Sample vessel of a centrifugal concentrator, carrying its two filter membranes. Heights are from the top edge of the sleeve below it.

- Sleeve socket: round ends 12.2 mm across at 0, 11.8 at −19.4, with snap grooves 0.15 mm deep and 25 degrees wide at −1.3. Backing faces 2.88 and 2.37 mm from the axis. Top 17 mm across, dished 1.5 degrees.
- Membranes: 10.7 x 17.1 x 0.25 mm, corners clipped 1.5 mm, sealed at their edges and squeezed a third by the sleeve. At least 2 cm² open in all.
- Cap: ceiling at +43, two-start 18 x 1.5 mm thread 6 mm long, plug lip 15 mm across and 4.4 deep.
- Rotor hole 17.2 mm; swinging, or fixed at 25 to 45 degrees.
- 6 mL, readable; 15 bar at the membranes.
- Flow stops with 15 to 60 µL left for a 200 µL pipette tip.
- Water, ethanol.
- 1,000,000 yearly.

The flow has to stop by itself, so the windows end above a closed pocket: 8.3 x 2.4 mm and about 1.5 mm deep, 30 µL. Its floor slopes to the axis for the pipette.

The two windows, 8.6 x 14.9 mm, sit in flats that lean with the backing faces. Shallow seats, 0.1 mm deep, locate the membranes for heat-sealing. A sloping dam closes one lower corner of each window and holds the pocket in an angled rotor, provided the scale faces outward. Open area is 2.42 cm².

The funnel floor is too shallow to drain in such a rotor, so a gutter leaning 24 degrees from the axis leads into the throat.

I mould it in clear polycarbonate. Two halves part down the scale and form windows, ticks and thread; a long core draws out of the mouth, helped by 0.5 degree of draft. The reservoir wall is 1.05 mm. Two 0.15 mm beads snap into the sleeve. The gate sits under the pocket, keeping weld lines away from it.

The part in build123d (millimetres):

```python
"""Body. Z = 0 lies 77.8 mm below the brief's datum, the top edge of the sleeve's collar (SHOULDER_Z)."""

from math import degrees, radians, sqrt, tan
from build123d import *

LENGTH = 122
WALL = 1.05
DRAFT = 0.5
SLOPE = tan(radians(DRAFT))
ROOT_ROUND = 0.5  # inside corners
TUBE_H = 74.4
LEAD_IN = 0.15
COLLAR_D = 17
COLLAR_H = 3.4
PLUG_D, PLUG_L = 14.2, 16
SEAT_ANGLE = 1.5  # the collar's top is dished, and the shoulder coned to match
SHOULDER_Z, FOOT_Z = TUBE_H + COLLAR_H, TUBE_H - PLUG_L
SOCKET_D = PLUG_D - 2 * WALL  # its round ends back the chamber's posts
BEAD, BEAD_Z, BEAD_ARC = 0.15, 76.6, 24  # snap bead on each end of the chamber, as high as the closed collar springs
BEAD_RAMP = 0.8
BEAD_LAND = 0.2
BEAD_CATCH = 0.1
CAP_TOP = 1.2
RIM_Z = LENGTH - CAP_TOP
BODY_D = 17  # at the rim; the reservoir's outside follows the draft of its bore
BORE_D = BODY_D - 2 * WALL
SEAM_W, SEAM_H = 0.2, 0.05  # the mould's parting line, down the scale and down the back
FLARE_H = 3  # the mouth leads the cap's lip in and leaves its root free to bend
FUNNEL_Z, FUNNEL_TOP_Z, FUNNEL_ROUND = 79.4, 82, 2
THREAD_D, PITCH, STARTS, TURNS, RUN_OUT = 18, 1.5, 2, 2, 1
THREAD_L = STARTS * PITCH * TURNS
CHAMBER_T, WEDGE = 4.4, 1.5  # across the seal lands at the foot; lean of each flat
CHANNEL_W, SILL_T = 8.3, 1.05  # at the sills
POCKET_Z, POCKET_V, SILL_Z = 59.5, 0.3, 61.2  # dead stop of 30 uL in a swinging bucket; its floor slopes to the axis
WINDOW_W, WINDOW_H, WINDOW_ROUND, WINDOW_DRAFT = 8.6, 14.9, 1.5, 1  # two windows give 2.4 cm2
HEAD_Z = SILL_Z + WINDOW_H
DAM_W, DAM_H = 2.8, 5.4  # closes each window's front corner: keeps 25 uL in an angle rotor, scale outward
GUTTER_Z, GUTTER_TOP_Z, GUTTER_LEAN = 77, 82.5, 24  # on the dams' side: drains the funnel in rotors of 25 degrees or more
GUTTER_D, GUTTER_TOP_D = 2.4, 3.4  # round-bottomed, and opening toward the mouth
PASSAGE_D, PASSAGE_MOUTH_D = 4, 5.4  # takes a 200 uL pipette tip down to the windows' head
TICK_W, TICK_DEPTH = 0.35, 0.2
FINE_TICKS, FINE_TICK_END = (63.3, 65.9, 68.3, 73), 1.3  # 0.1, 0.2, 0.3 and 0.5 mL
ML_TICKS, ML_TICK_START, ML_TICK_END = (82.7, 88.9, 95.1, 101.1, 107.1), 3, 3.7  # 1 to 5 mL, true to this bore
MEMBRANE_W, MEMBRANE_L, MEMBRANE_T, MEMBRANE_CLIP = 10.7, 17.1, 0.25, 1.5  # with its backing; corners clipped
MEMBRANE_Z = SILL_Z + WINDOW_H / 2
RECESS, RECESS_PLAY = 0.1, 0.1  # the seat's ends and corners locate the sheet and shield its edge from the sleeve
CAP_H = 11.8
CAP_Z = LENGTH - CAP_H


def radius(d, at, z):
    """Radius at height z of a drafted round that is d across at height `at` and narrows downward."""
    return d / 2 - (at - z) * SLOPE


def flat(z):
    """Distance of the chamber's seal lands from the axis at height z."""
    return CHAMBER_T / 2 + (z - FOOT_Z) * tan(radians(WEDGE))


def seat(r):
    """Height of the seat between collar and shoulder at radius r."""
    return SHOULDER_Z - (COLLAR_D / 2 - r) * tan(radians(SEAT_ANGLE))


def corner(sketch, x, y):
    return sketch.vertices().sort_by_distance((x, y, 0))[0]


def both_sides(half):
    """An outline from its right half."""
    return [*half, *[(-x, y) for x, y in reversed(half) if x]]


def wedge(offset, top=SHOULDER_Z):
    """The slab between the chamber's flats, each moved out by offset."""
    with BuildPart() as slab:
        with BuildSketch(Plane.XZ):
            Polygon(*both_sides([(flat(z) + offset, z) for z in (FOOT_Z, top)]), align=None)
        extrude(amount=COLLAR_D / 2, both=True)
    return slab.part


def chamber():
    """The body's lower end: a drafted round with two leaning flats."""
    with BuildPart() as form:
        with Locations((0, 0, FOOT_Z)):
            Cone(radius(SOCKET_D, TUBE_H, FOOT_Z), radius(SOCKET_D, TUBE_H, SHOULDER_Z), SHOULDER_Z - FOOT_Z, align=None)
        add(wedge(RECESS), mode=Mode.INTERSECT)
    return form.part


def seal_plane():
    """The right-hand seal land, at the middle of its window; x points up along it."""
    lean = tan(radians(WEDGE))
    return Plane((flat(MEMBRANE_Z), 0, MEMBRANE_Z), x_dir=(lean, 0, 1), z_dir=(1, 0, -lean))


def beads(play=0):
    """The chamber's two snap beads, ramp below and catch above; with play, their grooves in the collar."""
    r, top, low = radius(SOCKET_D, TUBE_H, BEAD_Z), BEAD_Z + play, BEAD_Z - BEAD_LAND - play
    arc = BEAD_ARC + 2 * degrees(play / r)
    with BuildPart() as bead:
        with BuildSketch(Plane.XZ):
            Polygon((r - BEAD, low - 2 * BEAD_RAMP), (r + BEAD, low), (r + BEAD, top), (r - BEAD, top + 2 * BEAD_CATCH), align=None)
        revolve(revolution_arc=arc)
    return [Rot(0, 0, end - arc / 2) * bead.part for end in (90, 270)]


def tick(z, r, start, end):
    """A tick on the front of a round of radius r; from x = end it runs out along the mould's pull."""
    floor = r - TICK_DEPTH
    with BuildPart() as mark:
        with BuildSketch(Plane.XY.offset(z)):
            with Locations((start, -sqrt(floor**2 - end**2))):
                Rectangle(2 * r, WALL, align=(Align.MIN, Align.MAX))
            Circle(floor, mode=Mode.SUBTRACT)
        extrude(amount=TICK_W / 2, both=True)
    return mark.part


def sample_room():
    """Reservoir, funnel, throat, pipette passage, gutter and dead-stop pocket."""
    floor_r, flare_z, passage_z = radius(BORE_D, RIM_Z, FUNNEL_TOP_Z), RIM_Z - FLARE_H, HEAD_Z - ROOT_ROUND
    with BuildPart() as room:
        with BuildSketch(Plane.YZ) as channel:
            side = [(radius(CHANNEL_W, SILL_Z, z), z) for z in (POCKET_Z + POCKET_V, FUNNEL_TOP_Z)]
            Polygon(*both_sides([(0, POCKET_Z), *side]), align=None)
            fillet(channel.vertices().group_by(Axis.Y)[1], ROOT_ROUND)
        extrude(amount=CHAMBER_T, both=True)
        add(wedge(-SILL_T, top=FUNNEL_TOP_Z), mode=Mode.INTERSECT)
        with BuildSketch(Plane.XZ) as section:
            Polygon((0, FUNNEL_Z), (floor_r, FUNNEL_TOP_Z), (radius(BORE_D, RIM_Z, flare_z), flare_z),
                    (BORE_D / 2 + LEAD_IN, RIM_Z), (0, RIM_Z), align=None)
            fillet(corner(section, floor_r, FUNNEL_TOP_Z), FUNNEL_ROUND)
        revolve()
        with BuildSketch(Plane.XZ):
            Polygon((0, passage_z), (PASSAGE_D / 2, passage_z), (radius(PASSAGE_D, passage_z, SHOULDER_Z), SHOULDER_Z),
                    (PASSAGE_MOUTH_D / 2, FUNNEL_TOP_Z), (0, FUNNEL_TOP_Z), align=None)
        revolve()
        for z, d in ((HEAD_Z, GUTTER_D), (GUTTER_TOP_Z, GUTTER_TOP_D)):
            front = radius(CHANNEL_W, SILL_Z, GUTTER_Z) + (z - GUTTER_Z) * tan(radians(GUTTER_LEAN))
            with BuildSketch(Plane.XY.offset(z)):
                with Locations((0, d / 2 - front)):
                    Circle(d / 2)
        loft()
    return room.part


def window():
    """The right-hand window and the membrane's seat round it."""
    half, run_out = WINDOW_W / 2, MEMBRANE_CLIP / 2
    with BuildPart() as opening:
        with BuildSketch(Plane.YZ) as outline:
            Polygon((DAM_W - half, SILL_Z), (half, SILL_Z), (half, HEAD_Z), (-half, HEAD_Z), (-half, SILL_Z + DAM_H), align=None)
            fillet(outline.vertices(), WINDOW_ROUND)
        extrude(amount=CHAMBER_T, taper=-WINDOW_DRAFT)
        add(wedge(-SILL_T), mode=Mode.SUBTRACT)
        with BuildSketch(seal_plane()) as recess:
            Rectangle(MEMBRANE_L + 2 * RECESS_PLAY, MEMBRANE_W + 2 * run_out)
            chamfer(recess.vertices(), MEMBRANE_CLIP + run_out)
        extrude(amount=MEMBRANE_T)
    return opening.part


neck_z, shoulder_r = RIM_Z - THREAD_L, radius(BODY_D, RIM_Z, SHOULDER_Z)
with BuildPart() as seam:
    with BuildSketch(Plane.XY.offset(SHOULDER_Z)):
        with Locations((0, shoulder_r + SEAM_H - SEAM_W / 2)):
            Circle(SEAM_W / 2)
    extrude(amount=CAP_Z - SHOULDER_Z, dir=(0, SLOPE, 1))
with BuildPart() as body:
    with BuildSketch(Plane.XZ):
        Polygon((0, seat(0)), (shoulder_r, seat(shoulder_r)),
                (radius(BODY_D, RIM_Z, neck_z - RUN_OUT), neck_z - RUN_OUT), (THREAD_D / 2, neck_z),
                (THREAD_D / 2, RIM_Z), (0, RIM_Z), align=None)
    revolve()
    add([chamber(), *beads(), seam.part, seam.part.mirror(Plane.XZ)])
    add(sample_room(), mode=Mode.SUBTRACT)
    add([window(), window().mirror(Plane.YZ)], mode=Mode.SUBTRACT)
    ml_ticks = [tick(z, radius(BODY_D, RIM_Z, z), ML_TICK_START, ML_TICK_END) for z in ML_TICKS]
    fine_ticks = [tick(z, radius(SOCKET_D, TUBE_H, z), -CHAMBER_T, FINE_TICK_END) for z in FINE_TICKS]
    add([*ml_ticks, ml_ticks[0].mirror(Plane.YZ), *fine_ticks], mode=Mode.SUBTRACT)

result = body.part
```
